Covers the encoder at the rear of a servo motor and carries the socket for its cable. Datum: bearing holder's rear face z = 0, z rearward, y up.

- Holder: 112 mm across, with a rim 76.4 mm across and 2 mm high; O-ring 85 × 2 mm in a groove 1.5 mm deep; four M4 screws with 9 mm washers, radius 50.5, at 22.5° + 90°k.
- Encoder inside: 75 mm across, connectors to z = 23, looped leads to z = 25.
- Cable socket on top, axis at z = 21.7: neck M12 with a flat 5.4 mm from its centre, nut inside, O-ring 13 × 1 mm outside. It must not turn when the cable is screwed on.
- The machine's room ends at z = 62.
- IP65, oil and coolant, about 100 °C, knocks from tools.
- Comes off for encoder service. 20,000 a year.

The socket needs a flat to seal on, and the encoder needs a round room. An octagon with rounded corners gives both: 83 mm across flats outside, 77 inside, so it slips over the 76.4 mm rim and is centred by it. At 34 mm high with a 3 mm top it leaves 31 mm inside, 6 mm over the looped leads.

It is moulded in red glass-filled PBT, which stands oil and heat; a slide pin forms the socket's hole. That hole has a flat to match the neck, with 0.15 mm of play, so the socket can't turn.

A flange 93 mm across and 4 mm thick covers the O-ring, squeezing its 2 mm cord to 1.5. Four ears carry the screws outside the seal, so their holes need no sealing. Walls draft by 1°.

The model, in build123d:

```python
"""Cap."""

from math import cos, radians, sin, sqrt, tan
from build123d import *

DRAFT = 1
COVER_R = 50.5
CAP_SCREW_ANGLE = 22.5
CAP_AF, CAP_H, CAP_WALL, CAP_FLANGE_D, CAP_FLANGE_T, CAP_EAR_D = 83, 34, 3, 93, 4, 10.5
SIGNAL_Z, SIGNAL_THREAD, SIGNAL_FLAT, SIGNAL_PLAY = 21.7, 12, 5.4, 0.15  # encoder receptacle
CLEARANCE = {2: 2.2, 2.5: 2.7, 3: 3.4, 4: 4.5}
UP = (Align.CENTER, Align.CENTER, Align.MIN)


def polar(r, angle):
    return r * cos(radians(angle)), r * sin(radians(angle))


def turned_by(corners, angle):
    c, s = polar(1, angle)
    return [(x * c - y * s, x * s + y * c, *rest) for x, y, *rest in corners]


def lean(height, angle=DRAFT):
    return height * tan(radians(angle))


def outline(corners, plane=Plane.XY):
    """A face through corners (x, y) or (x, y, radius)."""
    if sum(a[0] * b[1] - a[1] * b[0] for a, b in zip(corners, [*corners[1:], corners[0]])) < 0:
        corners = corners[::-1]
    with BuildSketch(plane) as face:
        Polygon(*[corner[:2] for corner in corners], align=None)
        for x, y, *radius in corners:
            if radius:
                fillet(face.vertices().sort_by_distance((x, y, 0))[0], radius[0])
    return face.sketch


def octagon(across, diagonal, *radius):
    half = across / 2
    flat = diagonal / sqrt(2) - half
    return [p for k in range(4) for p in turned_by([(half, -flat, *radius), (half, flat, *radius)], 90 * k)]


SIGNAL_FACE = Pos(0, CAP_AF / 2 - lean(SIGNAL_Z), SIGNAL_Z) * Rot(DRAFT - 90, 0, 0)


def signal_neck(play=0):
    """The encoder receptacle's neck, with the flat that keeps it from turning in the cap."""
    with BuildSketch() as neck:
        Circle(SIGNAL_THREAD / 2 + play)
        split(bisect_by=Plane.YZ.offset(SIGNAL_FLAT + play), keep=Keep.BOTTOM)
    return neck.sketch


inside = CAP_AF - 2 * CAP_WALL
with BuildPart() as cap:
    extrude(outline(octagon(CAP_AF, CAP_AF, 2 * CAP_WALL)), amount=CAP_H, taper=DRAFT)
    fillet(cap.edges().group_by(Axis.Z)[-1], CAP_WALL + 1)
    Cone(CAP_FLANGE_D / 2, CAP_FLANGE_D / 2 - lean(CAP_FLANGE_T), CAP_FLANGE_T, align=UP)
    with BuildSketch():
        with PolarLocations(COVER_R - CAP_EAR_D / 2, 4, CAP_SCREW_ANGLE):
            SlotCenterToCenter(CAP_EAR_D, CAP_EAR_D)
    extrude(amount=CAP_FLANGE_T, taper=DRAFT)
    fillet(cap.faces().filter_by(Plane.XY).group_by(Axis.Z)[1][0].inner_wires()[0].edges(), 1)
    with BuildPart(mode=Mode.SUBTRACT) as room:
        extrude(outline(octagon(inside, inside, CAP_WALL)), amount=CAP_H - CAP_WALL, taper=DRAFT)
        fillet(room.edges().group_by(Axis.Z)[-1], 1.2)
    with PolarLocations(COVER_R, 4, CAP_SCREW_ANGLE):
        Cone(CLEARANCE[4] / 2, CLEARANCE[4] / 2 + lean(CAP_FLANGE_T), CAP_FLANGE_T, align=UP, mode=Mode.SUBTRACT)
    extrude(SIGNAL_FACE * signal_neck(SIGNAL_PLAY), amount=CAP_WALL + 1, both=True, mode=Mode.SUBTRACT)

result = cap.part
```
